This is the left side member of a model crawler's ladder frame. Most parts on that side are screwed or pegged to it.

Datum: x behind the front axle, z above ground. Outside parts lie on a plane 39 mm left of the middle; cross members with 9 mm high end pads meet it from inside.

Fixings, all for M3 screws or pegs of about 3 mm:

- z = 109: x = -60, -53, -32, -19, -5, 36, 277, 300, 318, 329, 362, 369
- z = 81: x = 124, 165, 189
- between: (70.8, 95.9), (79.7, 91.2), (88.5, 86.5), (222.6, 86.7), (231.4, 91.4), (240.2, 96.2), (255, 104.2)

At x = 36, 240.2 and 255 no part behind can take the screw's thread.

Load: the 3.7 kg truck lands at five times its weight midway between axles 313 mm apart, shared by two members. It gets wet, is scratched by rock and is handled by its owner. 5,000 a year.

Half of five times 36 N, in the middle of 313 mm, bends the rail with about 7,000 N mm. A channel 14 mm high and 4.2 mm deep in 1.2 mm sheet has a section modulus of about 70 mm³, so it sees 100 MPa, half the yield of soft 304. A flat strip would carry the load upright but would have less than a tenth of the sideways stiffness.

Stainless steel needs no paint that rock would scratch off. At this volume a die pays: the blank is stamped with its holes and pressed to a channel.

The line drops from 109 to 81 mm through 30 mm bends, so it passes every fixing at mid-height, where holes cost least strength. The web's inside flat is 9.2 mm high and takes the 9 mm pads.

Nineteen holes are 3.2 mm. The three without a thread behind are 4.2 mm, for M3 clinch nuts. Cut edges are broken by 0.2 mm for the owner's hands.

The model, in FreeCAD:

```python
"""Rail left."""

from math import atan2, cos, degrees, radians, sin, tan
import FreeCAD as App
import Part
from FreeCAD import Vector


def toward(centre, distance, angle):
    return centre[0] + distance * cos(radians(angle)), centre[1] + distance * sin(radians(angle))


CLEAR = 3.2
CLINCH_D = 4.2
WHEELBASE = 313
RAIL_Y, RAIL_T, RAIL_H, RAIL_W, RAIL_BEND_R = 39, 1.2, 14, 4.2, 30
RAIL_IN = RAIL_Y - RAIL_T
RAIL_BREAK = 0.2
RAIL_HIGH, RAIL_LOW = 109, 81
RAIL_LINE = [(-68, RAIL_HIGH), (46, RAIL_HIGH), (99, RAIL_LOW), (212, RAIL_LOW), (264, RAIL_HIGH), (377, RAIL_HIGH)]
RAIL_SLOPES = {end: degrees(atan2(RAIL_HIGH - RAIL_LOW, RAIL_LINE[k + 1][0] - RAIL_LINE[k][0])) for end, k in (("front", 1), ("rear", 3))}
UPPER_FRAME_X = 88.5
BLOCK_HOLES = 20
STAY_X = UPPER_FRAME_X - BLOCK_HOLES * cos(radians(RAIL_SLOPES["front"]))  # where the gear cover's stays meet the rails
TRAY_PEG_X, DECK_PEG_X = -19, 300
MOUNT_X = (-60, 369)
MOUNT_PEG = 7
TOWER_X = (1, 312)
TOWER_SCREWS = (-6, 35)
FENDER_SCREWS = {"front": (MOUNT_X[0], -32, STAY_X), "rear": (255, 329, MOUNT_X[1])}
SKID_SCREW_X = 165
TRAY_SCREWS = (12, 12 + BLOCK_HOLES)
LOWER_FRAME_X = 124


def rail_z(x):
    """Height of the rail's middle line."""
    (x0, z0), (x1, z1) = next(pair for pair in zip(RAIL_LINE, RAIL_LINE[1:]) if x <= pair[1][0])
    return z0 + (z1 - z0) * (x - x0) / (x1 - x0)


TRAY_SCREW_X = [toward(RAIL_LINE[3], along, RAIL_SLOPES["rear"])[0] for along in TRAY_SCREWS]
LOWER_X = {"front": LOWER_FRAME_X, "rear": WHEELBASE - LOWER_FRAME_X}
TOWER_SCREW_X = {"front": [TOWER_X[0] + x for x in TOWER_SCREWS], "rear": [TOWER_X[1] - x for x in TOWER_SCREWS]}
RAIL_NUTS = TOWER_SCREW_X["front"][1], TRAY_SCREW_X[1], FENDER_SCREWS["rear"][0]  # where no cross member takes the screw
RAIL_HOLES = [(x, rail_z(x), CLINCH_D if x in RAIL_NUTS else CLEAR) for x in sorted({
    MOUNT_X[0] + MOUNT_PEG, MOUNT_X[1] - MOUNT_PEG, SKID_SCREW_X, *TRAY_SCREW_X, *LOWER_X.values(), UPPER_FRAME_X,
    TRAY_PEG_X, DECK_PEG_X, (UPPER_FRAME_X + STAY_X) / 2, sum(TRAY_SCREW_X) / 2,
    *FENDER_SCREWS["front"], *FENDER_SCREWS["rear"], *TOWER_SCREW_X["front"], *TOWER_SCREW_X["rear"]})]


def rail_curve(points, offset):
    """Edges of the line through the points, with its bends rounded, moved up by offset."""
    edges = []
    last = points[0] + Vector(0, 0, offset)
    for before, corner, after in zip(points, points[1:], points[2:]):
        u = (corner - before).normalize()
        v = (after - corner).normalize()
        u_up, v_up = Vector(-u.z, 0, u.x), Vector(-v.z, 0, v.x)
        turn = 1 if v.z > u.z else -1  # 1 where the line bends upward
        reach = RAIL_BEND_R * tan(u.getAngle(v) / 2)
        centre = corner - u * reach + u_up * (turn * RAIL_BEND_R)
        first = corner - u * reach + u_up * offset
        middle = centre + (corner - centre).normalize() * (RAIL_BEND_R - turn * offset)
        end = corner + v * reach + v_up * offset
        edges += [Part.LineSegment(last, first).toShape(), Part.Arc(first, middle, end).toShape()]
        last = end
    edges.append(Part.LineSegment(last, points[-1] + Vector(0, 0, offset)).toShape())
    return edges


def rail_bar(inset, more=0):
    """The rail's channel as a solid bar, made smaller by inset, and longer and deeper by more."""
    half, radius, mouth = RAIL_H / 2 - inset, 2 * RAIL_T - inset, RAIL_Y - RAIL_W - more
    start, end = RAIL_LINE[0][0] - more, RAIL_LINE[-1][0] + more
    back = RAIL_Y - inset
    points = [Vector(x, mouth, z) for x, z in [(start, RAIL_HIGH), *RAIL_LINE[1:-1], (end, RAIL_HIGH)]]
    up = Vector(0, 0, half)
    wire = Part.Wire([
        *rail_curve(points, -half),
        Part.LineSegment(points[-1] - up, points[-1] + up).toShape(),
        *reversed(rail_curve(points, half)),
        Part.LineSegment(points[0] + up, points[0] - up).toShape()])
    bar = Part.Face(wire).extrude(Vector(0, back - mouth, 0))
    corners = [e for e in bar.Edges if abs(e.CenterOfMass.y - back) < 0.001 and e.BoundBox.XLength > 0.1]
    return bar.makeFillet(radius, corners)


def make_rail_right():
    rail = rail_bar(0).cut(rail_bar(RAIL_T, 1))
    rims = [e for e in rail.Edges
            if abs(e.CenterOfMass.y - (RAIL_Y - RAIL_W)) < 0.001
            or any(abs(e.CenterOfMass.x - x) < 0.001 for x in (RAIL_LINE[0][0], RAIL_LINE[-1][0]))]
    rail = rail.makeChamfer(RAIL_BREAK, rims)  # the cut edges are broken
    holes = [Part.makeCylinder(d / 2, RAIL_T + 2, Vector(x, RAIL_IN - 1, z), Vector(0, 1, 0)) for x, z, d in RAIL_HOLES]
    return rail.cut(holes)


part = make_rail_right()

result = part.mirror(Vector(0, 0, 0), Vector(0, 1, 0))
Part.show(result)
```
